- Connects a shoulder drive to the hollow arm link that slides over it. No key reaches the link's inside.
- Datum: the drive's output face, z = 0.
- Drive: output 58 mm across, six M5 threads on a 42 circle (first at 30°), 4 mm dowel at x −21. Its fixed nose, 72 across, lies at z −3.
- Link: socket 70 across with its floor at z 12; the floor has a 42 mm hole and a 4 mm dowel at radius 26, at 15°.
- Six M5 x 14 screws enter the link from outside, at 45°, every 60° from 0°. Their axes pass the socket's corner, and their heads bear 4 mm out from it.
- Cable way: 20 mm.
- Load: 110 N m of twist, 90 N m of bending.
- 20 a year.

The link can only be pulled on from outside, so this flange has to offer threads to slanted screws. I bevel its upper edge by 5.5 mm at 45°, which lets each drill start square. The threads are 7 mm deep and the screws engage about 6. That is enough in steel but short in aluminium, hence C45.

With about 7 kN in each screw, the six press the faces together with 6 × 7 × cos 45° = 30 kN. Friction at 25 mm mean radius then holds 30 × 0.15 × 25 = 112 N m, just over the peak, and the dowel stands behind it.

The M5 screws into the drive sit in counterbores 6 mm deep, so the face stays flat for the socket. They lie midway between the slanted threads. A recess 2 mm deep centres the flange on the output and leaves 1 mm over the fixed nose. Pilot and rim are turned in one chucking, so they run true.

The part in build123d (millimetres):

```python
"""Output flange L."""

import math
from dataclasses import dataclass, replace
from functools import cache
from typing import NamedTuple
from build123d import *

PITCH = {2: 0.4, 2.5: 0.45, 3: 0.5, 4: 0.7, 5: 0.8, 6: 1.0, 16: 1.5}
TAP_DRILL = {2: 1.6, 2.5: 2.05, 3: 2.5, 4: 3.3, 5: 4.2, 6: 5.0, 16: 14.5}
CLEAR = {2: 2.4, 2.5: 2.9, 3: 3.4, 4: 4.5, 5: 5.5, 6: 6.6}
CAP_HEAD = {2: 3.8, 2.5: 4.5, 3: 5.5, 4: 7, 5: 8.5, 6: 10}
SLIP = 0.04
LEAD = 0.4
RUN = 0.03
REAM_RUN_OUT = 1


@dataclass(frozen=True)
class Module:
    """One size of hollow joint module. Its axis is z, its output face z = 0, and the motor lies below."""
    name: str
    gear: tuple  # strain wave size, ratio
    duty: tuple  # rated and peak N m, degrees a second
    ring_d: float  # reducer: outside, length, nose, bolt circle and holes of the fixed ring
    gear_len: float
    nose_d: float
    ring_pcd: float
    ring_holes: int
    out_d: float  # reducer output: pilot, thickness, bolt circle, thread, holes
    out_t: float
    out_pcd: float
    out_m: float
    out_holes: int
    dowel: tuple  # clocks the next link on the output
    wave_d: float  # wave generator
    wave_t: float
    stator_d: float  # frameless motor
    stator_len: float
    rotor_d: float
    case_d: float  # motor housing
    bearing: str
    shaft_d: float
    bearing_d: float
    shaft_bore: float
    tube_d: float  # centre tube
    tube_bore: float
    brake_d: float  # spring-applied brake: outside, length, N m
    brake_t: float
    brake_nm: float
    board: str
    seal_bore: float
    flange_d: float  # output flange of a roll joint, and the screws that draw the next link onto it: thread, count
    flange_m: float
    flange_screws: int
    barrel_r: float  # pitch joint: barrel radius, radius and height of its rear face, height of its cap, the module's output face
    rear_r: float
    rear_z: float
    cap_h: float
    out_z: float
    cheek_t: float  # cheek of the next link: thickness, height of its cover, centre and radius of its tail, cable ways
    cover_h: float
    tail_x: float
    tail_r: float
    way_d: float
    grams: tuple  # reducer ring, output, wave generator, stator, rotor, brake

    gear_back = property(lambda s: -s.gear_len)
    seat = property(lambda s: s.gear_back - SHIELD_RIM - HOUSING_RIM)
    floor = property(lambda s: s.gear_back - SHIELD_T - s.stator_len - 2 * STATOR_GAP)
    back = property(lambda s: s.floor - HOUSING_BACK)
    brake_back = property(lambda s: s.back - s.brake_t)
    board_z = property(lambda s: s.brake_back - HEAD_POST)
    throat_d = property(lambda s: s.case_d + 1)
    pilot_d = property(lambda s: s.seal_bore + 4)
    motor = property(lambda s: LARGE if s is WAIST else s)  # the size whose motor, brake and encoder it takes


LARGE = Module("L", (25, 120), (75, 110, 79), ring_d=85, gear_len=37, nose_d=72, ring_pcd=79, ring_holes=12,
               out_d=58, out_t=14, out_pcd=42, out_m=5, out_holes=6, dowel=(4, 10), wave_d=60, wave_t=10,
               stator_d=68, stator_len=22, rotor_d=40, case_d=72, bearing="6705", shaft_d=25, bearing_d=32, shaft_bore=16,
               tube_d=14, tube_bore=12, brake_d=53, brake_t=11, brake_nm=0.9, board="Drive board", seal_bore=67, flange_d=70, flange_m=5, flange_screws=6,
               barrel_r=52, rear_r=47, rear_z=-49, cap_h=11, out_z=40, cheek_t=14, cover_h=7, tail_x=72, tail_r=24, way_d=20, grams=(535, 390, 160, 260, 90, 130))
WAIST = replace(LARGE, name="XL", gear=(32, 120), duty=(75, 110, 60), ring_d=112, gear_len=43, nose_d=97, ring_pcd=105,
                out_d=76, out_t=16, out_pcd=58, out_m=6, wave_d=80, seal_bore=90, grams=(1150, 790, 330))
PILOT_DEPTH = 2
SHIELD_T, SHIELD_RIM, HOUSING_RIM, HOUSING_BACK, STATOR_GAP = 5, 2, 4.5, 6, 0.5
HEAD_POST = 4
FLANGE_H, FLANGE_WEB, FLANGE_DOWEL_TURN = 12, 6, 15
DRAW_SCREWS = {"L": ("Cap", 14, 4, 0), "M": ("Cap", 14, 4, 45), "S": ("Button", 12, 3.5, 0)}  # head, length, grip in the link, angle of the first
DRAW_SLANT = 45
DOWN = Rot(180, 0, 0)
CUT = Mode.SUBTRACT


class Drilled(NamedTuple):
    """A line of the hole table. The hole runs from its place along that place's -z."""
    place: Location
    d: float
    depth: float
    kind: str  # drill, flat, ream or tap
    blind: bool
    sink: float


HOLE_TABLE = []


def broken(chain, size=LEAD, at=()):
    """A turned contour with the corners of the given numbers chamfered."""
    out = []
    for k, p in enumerate(chain):
        near = (chain[k - 1], chain[(k + 1) % len(chain)]) if k in at else ()
        out += [tuple(a + (b - a) * size / math.dist(p, q) for a, b in zip(p, q)) for q in near] or [p]
    return out


def half_section(contour):
    """The sketch of a turned piece from its (radius, z) corners; a third number is the radius of an arc to that corner."""
    with BuildSketch(Plane.XZ) as sketch:
        with BuildLine():
            for a, b in zip(contour, [*contour[1:], contour[0]]):
                RadiusArc(a[:2], b[:2], b[2]) if len(b) > 2 else Line(a[:2], b[:2])
        make_face()
    return sketch.sketch


@cache
def spun(*contour):
    with BuildPart() as body:
        revolve(half_section(contour), Axis.Z)
    return body.part


def bolt_circle(pcd, count, z=0, start=None):
    start = 180 / count if start is None else start
    return [Rot(0, 0, start + 360 * k / count) * Pos(pcd / 2, 0, z) for k in range(count)]


def moved(frame, places, last=Location()):
    return [frame * at * last for at in places]


def core_drill(d, kind):
    return TAP_DRILL[d] if kind == "tap" else round(d - 0.15, 1) if kind == "ream" else d


def run_out(d, kind):
    return 2 * PITCH[d] if kind == "tap" else REAM_RUN_OUT if kind == "ream" else 0


def holes(places, d, depth, kind="drill", blind=False, sink=0):
    """Cuts holes and enters them in the hole table. A blind thread or reamed hole has its drill's run-out below it; sink is a countersink's diameter."""
    r, core = d / 2, core_drill(d, kind) / 2
    end = -depth - (run_out(d, kind) if blind else 0)
    contour = [(0, 0), *([(sink / 2, 0), (r, r - sink / 2)] if sink else [(r, 0)]), (r, -depth)]
    contour += [(core, -depth), (core, end)] if end < -depth else []
    form = spun(*contour, (0, end - (0.6 * core if blind and kind != "flat" else 0)))
    add([at * form for at in places], mode=CUT)
    HOLE_TABLE.extend(Drilled(at, d, depth, kind, blind, sink) for at in places)


def counterbored(places, m, depth, sunk):
    holes(places, CLEAR[m], depth)
    holes(places, round(CAP_HEAD[m] + 0.5, 1), sunk, "flat", blind=True)


def dowel_holes(places, dowel, through=0, spare=0.0):
    """Reamed through, or blind for half the dowel's length."""
    holes(places, dowel[0] + RUN, through or dowel[1] / 2 + spare, "ream", blind=not through)


def output_dowel(s, z):
    return Pos(-s.out_pcd / 2, 0, z)


def flange_bevel(s):
    """The flange's edge is bevelled square to the slanted screws."""
    return s.flange_m + 0.5


def draw_screws(s, out):
    """Places on the slanted screws, so far out from the corner of the socket."""
    return moved(Location(), bolt_circle(s.flange_d, s.flange_screws, FLANGE_H, DRAW_SCREWS[s.name][3]), Rot(0, DRAW_SLANT, 0) * Pos(0, 0, out))


def flange_dowel_r(s):
    return (s.flange_d - s.dowel[0]) / 2 - flange_bevel(s) - 1.5


def flange_dowel(s):
    return bolt_circle(2 * flange_dowel_r(s), 1, FLANGE_H, FLANGE_DOWEL_TURN)


def output_flange_contour(s):
    r, pilot, way, bevel = (s.flange_d - SLIP) / 2, (s.out_d + SLIP) / 2, s.way_d / 2, flange_bevel(s)
    return broken([(pilot, -PILOT_DEPTH), (r, -PILOT_DEPTH), (r, FLANGE_H - bevel), (r - bevel, FLANGE_H), (way, FLANGE_H), (way, 0), (pilot, 0)], at=(0, 4, 5))


s = LARGE

(_, length, grip, _), sunk = DRAW_SCREWS[s.name], flange_bevel(s) * math.cos(math.radians(DRAW_SLANT))
with BuildPart() as flange:
    revolve(half_section(output_flange_contour(s)), Axis.Z)
    counterbored(bolt_circle(s.out_pcd, s.out_holes, FLANGE_H), s.out_m, FLANGE_H, FLANGE_H - FLANGE_WEB)
    dowel_holes([output_dowel(s, 0) * DOWN], s.dowel, spare=0.5)
    dowel_holes(flange_dowel(s), s.dowel)
    holes(draw_screws(s, -sunk), s.flange_m, math.ceil(length - grip - sunk + 0.5), "tap", blind=True)

result = flange.part
```
